Two upright plates, 70 apart, form an ironworker's frame, and a 66 thick shear slide swings between them. This one, on the operator's side, holds the fixed blades. Positions (x, z) in mm from the machine's middle and the floor.
- Pins: 100 at (-535, 1425) and (-565, 1685), about 500 kN each; slide pivot 120 at (-173, 817), 385 kN; cylinder 80 at (620, 1680), 272 kN.
- Blades, 25 thick, flush inside: flat, 490 x 90, centred at (222, 767); angle inserts, 160 x 50, edges meeting at (60, 1103); section, 140 x 230, centred at (327, 1183), changed from the front with the slide's, which sits 1 up and left.
- Slide pads, 57 x 14, at (184, 1365), (-171, 953), (570, 841), adjusted from outside.
- Punch axis x -800; work reaches 360 behind it at z 980.
- Beds rest at z 791 (punch) and 675 (notcher).
- 300 a year.

Pin loads set the thickness. In 50 mm of S355 the worst pin bears with about 500 kN / (100 x 50) = 100 N/mm², and the pivot with 64. The outline is flame cut, which needs no tooling. The pin holes are bored after the frame is welded and stress relieved, since welding would move them.

The throat sweeps into the lower jaw over two 150 mm radii. I estimate 200 N/mm² there, still to be measured.

Seats for the flat and angle blades are milled 25 mm deep. A ledge under the flat blade takes the cut, so its screws only hold it in place. The seat runs 12 mm past each end, which keeps the cutter's round corners off the blade's square ones. The section opening goes right through and is 2 mm wider and higher than a blade, so both section blades come out forward.

Recesses 15 mm deep let the pads sink below the face while the slide goes in.

CAD program (CadQuery, mm):

```python
"""Front plate."""

import math
import cadquery as cq

SIDES = (-1, 1)  # left and right, or below and above
CLEARANCE, SUNK_HEAD_D = {12: 13.5, 16: 17.5}, 20
DECK_Z = 610
DECK_T = 15
UNDER_DECK = DECK_Z - DECK_T
CABLE_EXIT, CABLE_EXIT_D = (-340, 1680), 30
GAP_Y, PLATE_T, FRAME_TOP = 35, 50, 1772  # half the gap between the plates, and plate thickness; y = 0 is the gap's middle
FACE_Y = GAP_Y + PLATE_T
FRAME_X, THROAT_X, NOSE_X, HEAD_X = (-907, 916), -440, 670, -645
THROAT_Z, THROAT_R, HEAD_Z = (900, 1237), (150, 90), 1325
PUNCH_BED_Z = 791
KEEL_X = (-860, 860)
KEEL_Z = 420
SHEAR_KEEL_Z = 550
NOTCH_KEEL_Z = 530
HAND_HOLE_X = (110, 400)
HAND_HOLE_Z = (1545, 1690)
RATING_X, RATING_Z = (-400, -242), (1357, 1444)
RATING_SCREWS = [(x - 7 * a, z - 7 * b) for a, x in zip(SIDES, RATING_X) for b, z in zip(SIDES, RATING_Z)]
NOTCH_BED_Z = 675
NOSE_R = 60  # the nose sweeps into the notcher's jaw inside a notch of the bed; the bed's welds end 30 short of this radius, and leave its ears free
SPACER, SPACER_PITCH = (330, 1740), 70  # screwed in when the slide's sling has passed
SPACER_SCREWS = [(SPACER[0] + s * SPACER_PITCH / 2, SPACER[1]) for s in SIDES]
WINDOW_R = 30
PIVOT = (-173, 817)
PIVOT_D = 120
PADS = [(184, 1365), (-171, 953), (570, 841)]
PAD_D = 57
PAD_T = 14
PAD_THREAD = 24
BLADE_T = 25
FIXED_SEAT = -GAP_Y - BLADE_T
PLATE_SUNK = 12
TABLE_Z = 812
TABLE_T = 15
FLAT_X, FLAT_L, FLAT_H = 222, 490, 90
FLAT_BOLTS, FLAT_JACKS = [139 * (k - 1.5) for k in range(4)], [139 * (k - 1) for k in range(3)]
FLAT_WINDOW_Z = (TABLE_Z - TABLE_T - 2, 900)
FLAT_WINDOW_END = 25  # it reaches so far beyond the blade
ANGLE_CORNER, ANGLE_WINDOW_L = (60, 1103), 172  # with the slide down, the moving blade passes this window
ANGLE_LIP = 10  # the inserts stand so far into the window
ANGLE_INSERT_L, ANGLE_INSERT_W, ANGLE_INSERT_BOLTS, ANGLE_INSERT_JACKS = 160, 50, 70, 124
SECTION, SECTION_W, SECTION_H, SECTION_R = (327, 1183), 140, 230, 55  # blades
SECTION_PLAY = 1
BLADE_COVER_SCREWS = [(SECTION[0] + a * 90, SECTION[1] + b * 30) for a in SIDES for b in SIDES]
NOTCH_W = 80
NOTCH_CHUTE, NOTCH_CHUTE_SLOPE, NOTCH_CHUTE_T = (690, 769), 35, 6  # its upper edge; it runs through the bed and between the side plates to the bin
SLUG_WAY_Y = NOTCH_W / 2 + 3
FINGER_SCREWS, FINGER_Z, FINGER_TAIL_X = [(624, 854), (654, 854)], (834, 874), 608
FINGER_SUNK = 22
TONGUE_PINS = [(-535, 1425), (-565, 1685)]
TONGUE_PIN_D = 100
TONGUE_SCREW = (-450, 1560)
TOP_PIN = (620, 1680)
SHEAR_PIN_D = 80
DOG_D = 22
SWITCH_FREE = 31
SWITCH_HOLES = 20
SWITCH_PRESS = 3
SWITCH_REACH = DOG_D / 2 + SWITCH_FREE - SWITCH_PRESS
SWITCH_POSTS = [(-632, 1405), (-632, 1485)]
STROKE_PIN = (-40, 1540)
STROKE_ROD_Z = 1562
STROKE_GUIDE_X = (-300, 95)
SHEAR_SWITCH_X = (-182, -48)
PUNCH_HOOD_SCREWS = [(-484, 1484), (-484, 1348)]
SHEAR_HOOD_SCREWS = [(479 + 40.5 * k, 1427 - 138 * k) for k in range(4)]
HOOD_TABS = [(-327, 1488), (194, 1488)]
TOP_SCREW_Y, TOP_SCREW_X = 55, {"punch": (-625, -490), "middle": (-420, 100, 400), "shear": (470, 670)}


def on_face(x, z, turn=0):
    """A place on the machine's face, turned anticlockwise as the operator sees it."""
    return cq.Location(cq.Vector(x, 0, z), cq.Vector(0, 1, 0), -turn)


def seen(place, corners):
    """An outline (x, z, corner radius) of a placed piece, in the machine's x and z."""
    return [(*(place * cq.Location(cq.Vector(x, 0, z))).toTuple()[0][::2], *radius) for x, z, *radius in corners]


LOWER_BLADE = on_face(FLAT_X, TABLE_Z - FLAT_H / 2)
ANGLE_INSERTS = [on_face(ANGLE_CORNER[0] - ANGLE_INSERT_L / 2, ANGLE_CORNER[1] - ANGLE_INSERT_W / 2),
                 on_face(ANGLE_CORNER[0] + ANGLE_INSERT_W / 2, ANGLE_CORNER[1] + ANGLE_INSERT_L / 2, 90)]
LOWER_BLADE_SCREWS = seen(LOWER_BLADE, [(x, 0) for x in FLAT_BOLTS])
INSERT_SCREWS, INSERT_JACKS = ([p for blade in ANGLE_INSERTS for p in seen(blade, [(s * apart / 2, 0) for s in SIDES])]
                               for apart in (ANGLE_INSERT_BOLTS, ANGLE_INSERT_JACKS))
GAP_SCREWS = seen(LOWER_BLADE, [(x, 0) for x in FLAT_JACKS]) + INSERT_JACKS
SWITCH_SCREWS = [(x + s * SWITCH_HOLES / 2, STROKE_ROD_Z + SWITCH_REACH) for x in SHEAR_SWITCH_X for s in SIDES]
STROKE_GUIDE_SCREWS = [(x, STROKE_ROD_Z + s * 18) for x in STROKE_GUIDE_X for s in SIDES]


def oblong(u0, u1, v0, v1, radius=0):
    return [(u0, v0, radius), (u1, v0, radius), (u1, v1, radius), (u0, v1, radius)]


def outline(corners):
    """A sketch from corners (u, v) or (u, v, radius)."""
    sketch = cq.Sketch().face(cq.Wire.makePolygon([cq.Vector(*c[:2]) for c in corners], close=True))
    for u, v, *radius in corners:
        if radius and radius[0]:
            sketch = sketch.vertices(cq.NearestToPointSelector((u, v, 0))).fillet(radius[0]).reset()
    return sketch


def along_y(corners, y0, y1):
    """Extrudes an outline in x and z."""
    return cq.Workplane("XZ", origin=(0, y0, 0)).placeSketch(outline(corners)).extrude(y0 - y1)


def drill(points, diameter, depth=PLATE_T):
    """Tools for holes from the plate's outer face."""
    return cq.Workplane("XZ", origin=(0, -FACE_Y, 0)).pushPoints(points).circle(diameter / 2).extrude(-depth)


def angle_outline(corners):
    """An outline that is measured from the corner of the angle shear."""
    return seen(on_face(*ANGLE_CORNER), corners)


def section_outline(over=0):
    """A section blade's outline, so much larger on each side."""
    u, v = SECTION_W / 2 + over, SECTION_H / 2 + over
    return oblong(-u, u, -v, v, SECTION_R)


KEEL = [(KEEL_X[0], DECK_Z), (KEEL_X[0], UNDER_DECK - 15), (-600, KEEL_Z, 150), (-380, KEEL_Z, 150), (-230, 520, 200), (-60, SHEAR_KEEL_Z, 200),
        (470, SHEAR_KEEL_Z, 200), (560, NOTCH_KEEL_Z, 150), (770, NOTCH_KEEL_Z, 150), (KEEL_X[1], UNDER_DECK - 15), (KEEL_X[1], DECK_Z)]
THROAT_SLOPE = math.tan(math.radians(30))
JAW_ROOT_X = THROAT_X - THROAT_Z[0] + PUNCH_BED_Z  # the throat sweeps into the jaw at 45 degrees, inside a notch of the bed
THROAT = [(THROAT_X, THROAT_Z[1], THROAT_R[1]), (THROAT_X, THROAT_Z[0], THROAT_R[0]), (JAW_ROOT_X, PUNCH_BED_Z, THROAT_R[0])]
THROAT_BROW = (THROAT_X - (HEAD_Z - THROAT_Z[1]) / THROAT_SLOPE, HEAD_Z)
SIDE_PLATE = [(FRAME_X[0], DECK_Z), *KEEL, (FRAME_X[1], DECK_Z), (FRAME_X[1], NOTCH_BED_Z), (NOSE_X, NOTCH_BED_Z, NOSE_R), (NOSE_X, 930),
              (490, 1580, 72), (715, 1616, 40), (715, FRAME_TOP, 30),  # ear for the shear cylinder
              (HEAD_X, FRAME_TOP), (HEAD_X, HEAD_Z), THROAT_BROW, *THROAT, (FRAME_X[0], PUNCH_BED_Z)]
FINGER_SEAT = oblong(FINGER_TAIL_X - 7, NOSE_X + 20, FINGER_Z[0] - 0.1, FINGER_Z[1] + 0.1, 6.5)
NOTCH_CHUTE_AT = on_face(*NOTCH_CHUTE, -NOTCH_CHUTE_SLOPE)
SLUG_WAY = seen(NOTCH_CHUTE_AT, oblong(130, 310, -NOTCH_CHUTE_T, 75, 11))  # widens the gap between the side plates for the notcher's slugs
HAND_HOLE = oblong(*HAND_HOLE_X, *HAND_HOLE_Z, 70)
SECTION_SEAT = seen(on_face(SECTION[0] - SECTION_PLAY, SECTION[1] + SECTION_PLAY), section_outline(SECTION_PLAY))
FRONT_FLAT_X = [FLAT_X + s * (FLAT_L / 2 + FLAT_WINDOW_END) for s in SIDES]
ANGLE_WINDOW = angle_outline([(-ANGLE_WINDOW_L, -ANGLE_LIP, WINDOW_R), (ANGLE_LIP, -ANGLE_LIP, 30),  # an angle's heel just clears this corner
                              (ANGLE_LIP, ANGLE_WINDOW_L, WINDOW_R), (-ANGLE_WINDOW_L, ANGLE_WINDOW_L, 30)])
FRONT_WINDOWS = [oblong(*FRONT_FLAT_X, *FLAT_WINDOW_Z, 52), ANGLE_WINDOW, HAND_HOLE]
FIXED_BLADE_SEATS = [oblong(FLAT_X - FLAT_L / 2 - 12, FLAT_X + FLAT_L / 2 + 12, TABLE_Z - FLAT_H, TABLE_Z + 20, 11),
                     angle_outline([(-ANGLE_INSERT_L - 10, -ANGLE_INSERT_W, 9), (ANGLE_INSERT_W, -ANGLE_INSERT_W, 9), (ANGLE_INSERT_W, ANGLE_INSERT_L + 10, 9),
                                    (-20, ANGLE_INSERT_L + 10, 9), (-20, 20), (-ANGLE_INSERT_L - 10, 20, 9)])]
STROKE_SLOT = seen(on_face(*STROKE_PIN, -15), oblong(-17, 120, -13, 13, 11))

plate = along_y(SIDE_PLATE, -FACE_Y, -GAP_Y)
for window in [*FRONT_WINDOWS, SECTION_SEAT, STROKE_SLOT]:
    plate = plate.cut(along_y(window, -FACE_Y, -GAP_Y))

top_screws = (
    cq.Workplane("XY", origin=(0, 0, FRAME_TOP))
    .pushPoints([(x, -TOP_SCREW_Y) for row in TOP_SCREW_X.values() for x in row])
    .circle(3)
    .extrude(-16)
)
plate = (
    plate.cut(drill([PIVOT], PIVOT_D))
    .cut(drill([TOP_PIN], SHEAR_PIN_D))
    .cut(drill(TONGUE_PINS, TONGUE_PIN_D))
    .cut(drill([TONGUE_SCREW], 16))
    .cut(drill(SPACER_SCREWS, CLEARANCE[12]))
    .cut(along_y(SLUG_WAY, -SLUG_WAY_Y, -GAP_Y))
    .cut(along_y(FINGER_SEAT, -FACE_Y, -FACE_Y + FINGER_SUNK))
    .cut(drill(FINGER_SCREWS, 12))
    .cut(drill(PUNCH_HOOD_SCREWS + SHEAR_HOOD_SCREWS + HOOD_TABS, 6, 16))
    .cut(top_screws)
)

pad_seats = cq.Workplane("XZ", origin=(0, -GAP_Y, 0)).pushPoints(PADS).circle(PAD_D / 2).extrude(PAD_T + 1)
plate = plate.cut(drill(PADS, PAD_THREAD)).cut(pad_seats)
for seat in FIXED_BLADE_SEATS:
    plate = plate.cut(along_y(seat, FIXED_SEAT, -GAP_Y))
plate = (
    plate.cut(drill(LOWER_BLADE_SCREWS, CLEARANCE[16]))
    .cut(drill(GAP_SCREWS, 12))
    .cut(drill(INSERT_SCREWS, CLEARANCE[12]))
    .cut(drill(INSERT_SCREWS, SUNK_HEAD_D, PLATE_SUNK))
    .cut(drill(BLADE_COVER_SCREWS, 12, 28))
    .cut(drill(STROKE_GUIDE_SCREWS + SWITCH_POSTS, 6, 16))
    .cut(drill(SWITCH_SCREWS + RATING_SCREWS, 4, 14))
    .cut(drill([CABLE_EXIT], CABLE_EXIT_D))  # cables to the switches and the lamp
)

result = plate
```
